Two lenses in a laser cutting head, one collimating and one focusing, need a part that holds each in its cell. That makes 240 a year.

Each lens is 30 mm in diameter and lies against a shoulder. An O-ring, 26 mm inside with 2 mm cord, lies on its free side and should be squeezed to 1.6 mm, so that no metal presses on the glass. From there to the cell's mouth there are 11.4 mm in the shallower cell. The cell has an M32 x 1.5 internal thread.

The laser beam passes through a 22 mm opening further up and must not be clipped. To centre the focus, the collimating lens's cell is moved up to 1 mm sideways, and its ring goes with it. The lens is changed in the workshop with a simple pin or blade key. Nothing may shed particles or stick up out of the cell.

A threaded ring gives an even squeeze that can be set by feel. With a pitch of 1.5 mm, the O-ring's 0.4 mm takes about a quarter turn after first contact.

The bore is 25 mm. It clears a 22 mm beam by 1.5 mm all round, and still by 0.5 mm with the collimating lens's cell moved fully aside, yet reaches in under the O-ring's 26 mm inside, so the cord rests on metal over its full width. At 8 mm high, less its chamfers, the ring has about four full turns of thread, which helps it start straight, and it ends 3.4 mm below the shallower cell's mouth.

A slot across the outer face, 3 mm wide and 1.5 mm deep, takes the key. Edges are chamfered so that the thread starts cleanly and doesn't shave off chips.

It is turned and threaded from 6061 tube, which wastes little, then slotted on the mill, deburred where the slot cuts 0.5 mm into the thread, and anodised.

The part in build123d (millimetres):

```python
"""Lens ring."""

from build123d import *

BEAM_BORE = 26
RING = 32
RING_H = 8
ON_TOP = (Align.CENTER, Align.CENTER, Align.MIN)


def chamfered(profile):
    """A turned profile of (diameter, z) or (diameter, z, chamfer), as (radius, z) with its chamfers drawn."""
    corners, points = [Vector(p[0] / 2, p[1]) for p in profile], []
    for k, (corner, given) in enumerate(zip(corners, profile)):
        ways = [corners[k - 1] - corner, corners[(k + 1) % len(corners)] - corner]
        points += [corner + way.normalized() * given[2] for way in ways] if len(given) > 2 else [corner]
    return [(p.X, p.Y) for p in points]


def half_section(profile):
    """The face that a turned profile is revolved from, about z."""
    return Face(Wire.make_polygon([(r, 0, z) for r, z in chamfered(profile)]))


LENS_RING, RING_SLOT = [(BEAM_BORE - 1, 0, 0.3), (RING, 0, 1), (RING, RING_H, 1), (BEAM_BORE - 1, RING_H, 0.3)], (3, 1.5)

with BuildPart() as ring:
    revolve(half_section(LENS_RING), Axis.Z)
    Box(2 * RING, *RING_SLOT, align=ON_TOP, mode=Mode.SUBTRACT)

result = ring.part
```
